Staff look through a chamber window and want to know, to 1 mm, where an actuator stands. The power may be off. Your part gives them the reading.

Behind it moves a bright ring edge, 1.1 mm wide, on a 13 mm disc whose axis lies 10 mm behind the housing's side face. Measured from the front face of the housing, the edge is centred at 34 mm when the actuator is home and at 9 mm after the full 25 mm. The housing has a window for it from 7.2 to 35.8 mm, reaching from 1.5 mm below the axis to 3.5 mm above.

The part lies flush in a recess 1 mm deep and 10.4 mm wide. The recess begins at 0.8 mm with 2.2 mm corner radii and ends at the next block, at 40 mm. An M2 thread is provided at 3.8 mm on the axis, its mouth countersunk at 90° to 3.1 mm. Everything is in vacuum. Quantity: 200 a year.

A flush fit in a 1 mm recess points to 1 mm sheet, here aluminium 5052. One laser setup engraves the lines and cuts the outline, so the lines sit true to the slot, and no paint or print is brought into the vacuum.

The plate is 38.8 x 10 mm, which leaves 0.2 mm at each end and side. The slot runs from 7.5 to 35.5 mm and shows the pointer's full width at both ends of travel. It is 2.4 mm wide and lies 1.8 mm above the axis, so the lines have room below it.

There are 26 lines, one for each millimetre from 0 to 25, each 0.15 mm wide and starting 0.3 mm from the slot. Every fifth is 2 mm long and the others 1.4 mm, so a reader can count in fives. The single screw is countersunk; its head is 1.2 mm deep and reaches 0.2 mm through the sheet, into the countersunk mouth of the thread. The ring edge lies about 3.7 mm behind the lines, so the scale has to be read squarely.

The part in build123d (millimetres):

```python
"""Scale plate. Its face lies at x = 0, and y runs from the front face of the housing."""

from build123d import *

TRAVEL = 25
COUNTERSINK_D = 4.4
BODY_L = 40
SCALE_Y, SCALE_W, SCALE_T, SCALE_R, SCALE_PLAY = 1, 10, 1, 2, 0.2
SCALE_L = BODY_L - SCALE_Y - SCALE_PLAY
ZERO_Y = 34
MID_Y = ZERO_Y - TRAVEL / 2
SLOT_L, SLOT_W, SLOT_Z = 28, 2.4, 1.8
TICK_Z, TICK_W, TICK_DEPTH, TICK_SHORT, TICK_LONG = 0.3, 0.15, 0.3, 1.4, 2
TICKS = [(ZERO_Y - mm, TICK_SHORT if mm % 5 else TICK_LONG) for mm in range(TRAVEL + 1)]
SCALE_SCREW_Y, SCALE_HOLE_D = 3.8, 3.1


def beside(x):
    """The plane (y, z) at x; it faces +x, into the housing."""
    return Plane.YZ.offset(x)


with BuildPart() as plate:
    with BuildSketch(beside(0)) as outline:
        with Locations((SCALE_Y, 0)):
            Rectangle(SCALE_L, SCALE_W, align=(Align.MIN, Align.CENTER))
        fillet(outline.vertices().group_by(Axis.X)[0], SCALE_R)
        with Locations((MID_Y, SLOT_Z)):
            SlotOverall(SLOT_L, SLOT_W, mode=Mode.SUBTRACT)
    extrude(amount=SCALE_T)
    with BuildSketch(beside(0)):
        for y, length in TICKS:
            with Locations((y, TICK_Z)):
                Rectangle(TICK_W, length, align=(Align.CENTER, Align.MAX))
    extrude(amount=TICK_DEPTH, mode=Mode.SUBTRACT)
    with Locations(Location((0, SCALE_SCREW_Y, 0), (0, -90, 0))):
        CounterSinkHole(SCALE_HOLE_D / 2, COUNTERSINK_D / 2, counter_sink_angle=90)

result = plate.part
```
